A toggle lever turns in this bush, which is clamped in a 10.2 mm hole of a plate 1.52 mm thick. Heights are from the plate's back, positive to the front. A collar with an M10 × 0.5 thread from 1.52 to 4.11 mm pulls it forwards at 1.5 N·m; the collar's lip is at 5.01 mm. A lid touches it at −1.2 mm and has a rib, 6.15 mm from the axis, to stop it turning. The lever's 2 mm pin, 9 mm long, lies across at 3.1 mm. Around the pin the lever is a 7 mm ball, and its tail, 6.4 mm across, runs 4.6 mm back. The tail must stop at 12° each way. A 50 N pull on the lever puts about 210 N on that stop and 260 N on the pin. 400,000 a year, for dry rooms.

Flats, a tapered bore and a thread in one small piece suit die-cast zinc, with the thread and its relief turned and the pin hole drilled afterwards. The 12 × 13 mm flange is 1.2 mm thick, to fill the room between plate and lid. Its flats are held while the collar is tightened, and then sit 0.15 mm from the lid's rib.

The stop is a cone at 12° that the tail lies against along a line about 1 mm long, rather than on a point. It leaves 0.82 mm of wall at the thread relief, the thinnest place behind the pin. In front, the bore opens from 7.4 to 8.0 mm for the ball.

The pin turns in 2.1 mm holes. It bears on only about 0.65 mm at each end, so 260 N makes some 100 MPa, which zinc carries. The collar closes the holes, and the pin can't come out.

CAD program (OpenSCAD, mm):

```openscad
// Bush.

$fn = 96;

SCREW_DISH = [6, 6, 1.2];  // a dished screw seat in the plate, not on the bush; only its depth, the last figure, is used, for the flange
THREAD_D = 10;
THREAD_LEAD = 0.3;
BUSH_H = 4.85;
BUSH_BORE = 7.4;
BUSH_MOUTH = 8;
// the bush's thread relief
NECK_Z = 0.7;
NECK_W = 0.6;
NECK_D = 9.2;
FLANGE_W = 12;
FLANGE_L = 13;
FLANGE_R = 2;
FLANGE_T = SCREW_DISH[2];
PIN_BORE = 2.1;
PIVOT_Z = 3.1;
TILT = 12;
TAIL_D = 6.4;
LID_Z = -FLANGE_T;
eps = 0.01;

function slope(height, angle) = height * tan(angle);

// Of the cone in the bush that stops the lever's tail.
function stop_radius(z) = TAIL_D / 2 / cos(TILT) + slope(PIVOT_Z - z, TILT);

module flange() {
    hull()
        for (x = [-1, 1], y = [-1, 1])
            translate([x * (FLANGE_W / 2 - FLANGE_R), y * (FLANGE_L / 2 - FLANGE_R), -FLANGE_T])
                cylinder(h = FLANGE_T, r1 = FLANGE_R - slope(FLANGE_T, 2), r2 = FLANGE_R);
}

module thread() {
    rotate_extrude()
        polygon([
            [0, -eps],
            [THREAD_D / 2, -eps],
            [THREAD_D / 2, BUSH_H - THREAD_LEAD],
            [THREAD_D / 2 - THREAD_LEAD, BUSH_H],
            [0, BUSH_H],
        ]);
}

module neck() {
    translate([0, 0, NECK_Z])
        linear_extrude(NECK_W)
            difference() {
                circle(r = THREAD_D);
                circle(d = NECK_D);
            }
}

module bore() {
    rotate_extrude()
        polygon([
            [0, 0],
            [BUSH_BORE / 2 + slope(PIVOT_Z, 2), 0],
            [BUSH_BORE / 2, PIVOT_Z],
            [BUSH_MOUTH / 2, BUSH_H],
            [BUSH_MOUTH / 2, BUSH_H + eps],
            [0, BUSH_H + eps],
        ]);
}

module stop() {
    rotate_extrude()
        polygon([
            [0, LID_Z - eps],
            [stop_radius(LID_Z), LID_Z - eps],
            [stop_radius(LID_Z), LID_Z],
            [stop_radius(PIVOT_Z), PIVOT_Z],
            [0, PIVOT_Z],
        ]);
}

module pin() {
    translate([0, 0, PIVOT_Z])
        rotate([0, 90, 0])
            cylinder(h = FLANGE_W, d = PIN_BORE, center = true);
}

module bush() {
    difference() {
        union() {
            flange();
            difference() {
                thread();
                neck();
            }
        }
        bore();
        stop();
        pin();
    }
}

bush();
```
